Four blocks hang a drone's battery tray between its two side rails. One design for all four places; 800 a year.

Datum: the rail's inner face, at the height of its centre line in the middle of the block. The rail falls 12° toward the tail; the block stands upright.
- Two M6 bolts come through the rail, 14 mm above and below the datum, and stand out 11 mm. They also hold the plates that carry the cargo, so their threads matter.
- The tray's side wall is upright, 27 mm inboard. It ends 28 mm below the datum; a guide strip for the battery, 3 mm further inboard, goes on up to 10 mm above the datum and keeps the leads in. It is held by two M5 screws, 38 and 54 mm below the datum, which reach 10 mm past the wall.
- Up to four leads, the thickest 6 mm, run lengthwise between rail and tray, from 22 mm below to 7 mm above the datum, and need guiding. They fall with the rail.
- On two of the blocks stands a battery catch 36 mm wide. Its seat is 38 mm above the datum, with M3 screws 6 and 21 mm inboard, 14.6 mm to either side.
- The 13 kg battery pulls with up to 3.2 g, when the drone climbs at full thrust without cargo. Its middle lies 108.5 mm behind the front two blocks and 61.5 mm ahead of the rear two.

The load is light: 13 kg at 3.2 g is 408 N. The rear two blocks, nearer the battery's middle, take 64% of it, or about 130 N each. Threads and the leads' path set the shape, not strength.

The block fills the 27 mm between rail and tray and is 36 mm wide, like the catch. It reaches from 38 mm above the datum to 68 mm below. On the tray side a channel 12 mm deep and 50 mm high lets the leads pass. It starts 26 mm below the datum, as the sloping leads come down to 25.4 mm at the block's rear end. It leaves 15 mm of metal at the M6 bolts, more than their 11 mm, so they can't touch a lead. Lower down, a pocket from the rail side takes out 15 mm and leaves a 12 mm floor for the M5 screws, which need 10.

All four blocks get the M3 threads, though only two use them; one part is easier to stock than two. I mill it from 6061-T6, which holds M6 threads well, and anodise it. The lower corners are rounded to 14 mm.

CAD program (OpenSCAD, mm):

```openscad
// Cradle block. Hangs the tray from the rail and guides the harness; origin on the rail's inner face.

$fn = 96;

PITCH = 0.5;  // M3
TAP_DRILL = 2.5;  // M3
RAIL_W = 30;
RAIL_X = 153;
RAIL_IN = RAIL_X - RAIL_W / 2;
BOLT_SPREAD = 14;
CRADLE_W = 36;
CRADLE_TOP = 38;
CRADLE_BOTTOM = -68;
CRADLE_R = 14;
CRADLE_SCREWS = [-38, -54];
CHANNEL = [-26, 24, 12];  // low, high, deep
TRAY_W = 222;
CRADLE_POCKET = -46;
POCKET_SIZE = [CRADLE_W - 8, 36];
POCKET_R = 10;
CRADLE_FLOOR = 12;
CRADLE_T = RAIL_IN - TRAY_W / 2;
CASE_SCREWS = [for (x = [-21, -6], y = [-14.6, 14.6]) [x, y]];
CASE_THREAD = 7;
SIDES = [1, -1];
eps = 0.01;

// Stands an XY profile on the rail's face: x along the rail, y up, z out of the work.
module on_rail() {
    rotate([90, 0, 90]) children();
}

// Holes that go into the work from a plane.
module holes(points, d, deep) {
    for (p = points)
        translate([p[0], p[1], -deep]) cylinder(d = d, h = deep + eps);
}

// Blind M3 threads, drilled three pitches deeper.
module tapped(points, deep) {
    holes(points, 3, deep);
    holes(points, TAP_DRILL, deep + 3 * PITCH);
}

module side() {
    hull() {
        for (s = SIDES)
            translate([s * (CRADLE_W / 2 - CRADLE_R), CRADLE_BOTTOM + CRADLE_R]) circle(CRADLE_R);
        translate([-CRADLE_W / 2, CRADLE_BOTTOM + CRADLE_R])
            square([CRADLE_W, CRADLE_TOP - CRADLE_BOTTOM - CRADLE_R]);
    }
}

module channel() {
    translate([-CRADLE_T - eps, -CRADLE_W / 2 - eps, CHANNEL[0]])
        cube([CHANNEL[2] + eps, CRADLE_W + 2 * eps, CHANNEL[1] - CHANNEL[0]]);
}

module pocket() {
    deep = CRADLE_T - CRADLE_FLOOR;
    translate([0, CRADLE_POCKET, -deep])
        linear_extrude(deep + eps)
            offset(r = POCKET_R)
                square(POCKET_SIZE - 2 * [POCKET_R, POCKET_R], center = true);
}

difference() {
    on_rail() translate([0, 0, -CRADLE_T]) linear_extrude(CRADLE_T) side();
    channel();
    on_rail() {
        pocket();
        holes([for (s = SIDES) [0, s * BOLT_SPREAD]], 6, CRADLE_T + eps);  // M6
        holes([for (z = CRADLE_SCREWS) [0, z]], 5, CRADLE_T + eps);  // M5
    }
    translate([0, 0, CRADLE_TOP]) tapped(CASE_SCREWS, CASE_THREAD);
}
```
